Inside a servo motor's power outlet, each phase wire (0.75 mm², 3.8 A continuous, 13.3 A peak) must plug onto a fixed brass blade when the motor is already closed. In mm above the shaft axis, the blade stands from 34.5 to 36.8 and is 0.8 thick; it lies at the bottom of a slit in resin, 3.2 across the blade and 1.2 along it, with its floor at 34.5. The wire arrives level at 46.6, and a cover leaves room up to 48.7. An insulating plug will be moulded to hold three of these side by side, 6.5 apart, with at least 2.5 between their bare metal. It runs hot, near 115 °C, and 300,000 pieces are used a year.

The contact has to reach down a narrow slit and grip without a screw, so I make it a flat fork, stamped from 0.6 mm phosphor bronze, which keeps its spring when warm. It is tinned by 4 µm against the blade.

The arms are 0.85 mm wide and about 7 mm long. Their jaws stand 0.66 mm apart after rounding, so a 0.8 blade opens each by 0.07 mm. That gives about 2 N a side and some 200 MPa at the root, well inside the spring range. The mouth widens to 1.5 mm to find the blade, and the tip ends 0.1 above the slit's floor.

At 2.7 mm across, the arms clear the 3.2 slit. The head is 3.6 mm wide; its shoulders stop the fork when it is pressed into the plug, and 2.9 mm remains to the next phase. A 1.3 mm eye at 46.6 lets the wire be hooked in and soldered beforehand.

CAD program (CadQuery, mm):

```python
"""Phase contact. A fork, at its height above the shaft; its wire is hooked through the eye and soldered before it goes into the plug."""

import cadquery as cq

FORK_T = 0.6
FORK_W = 2.7
FORK_GAP = 0.6
FORK_SLOT = 1
FORK_HEAD = 3.6
FORK_EYE = 1.3
FORK_TIP, FORK_ROOT, FORK_SEAT, FORK_TOP = 34.6, 42.4, 44.8, 48.6
LEAD_Y = 46.6

half, slot, throat = FORK_W / 2, FORK_SLOT / 2, FORK_TIP + 0.6
side = [
    (slot, FORK_ROOT),
    (slot, throat + 1),
    (FORK_GAP / 2, throat),
    (slot + 0.25, FORK_TIP),
    (half, FORK_TIP),
    (half, FORK_SEAT),
    (FORK_HEAD / 2, FORK_SEAT),
    (FORK_HEAD / 2, FORK_TOP),
]
contact = (
    cq.Workplane("XY")
    .polyline(side + [(-x, y) for x, y in reversed(side)])
    .close()
    .extrude(FORK_T)
    .edges("|Z")
    .filter(lambda e: round(e.Center().y, 2) in (FORK_TOP, FORK_ROOT, round(throat, 2)))
    .fillet(0.45)
    .faces(">Z")
    .workplane(origin=(0, LEAD_Y, 0))
    .hole(FORK_EYE)
)

result = contact
```
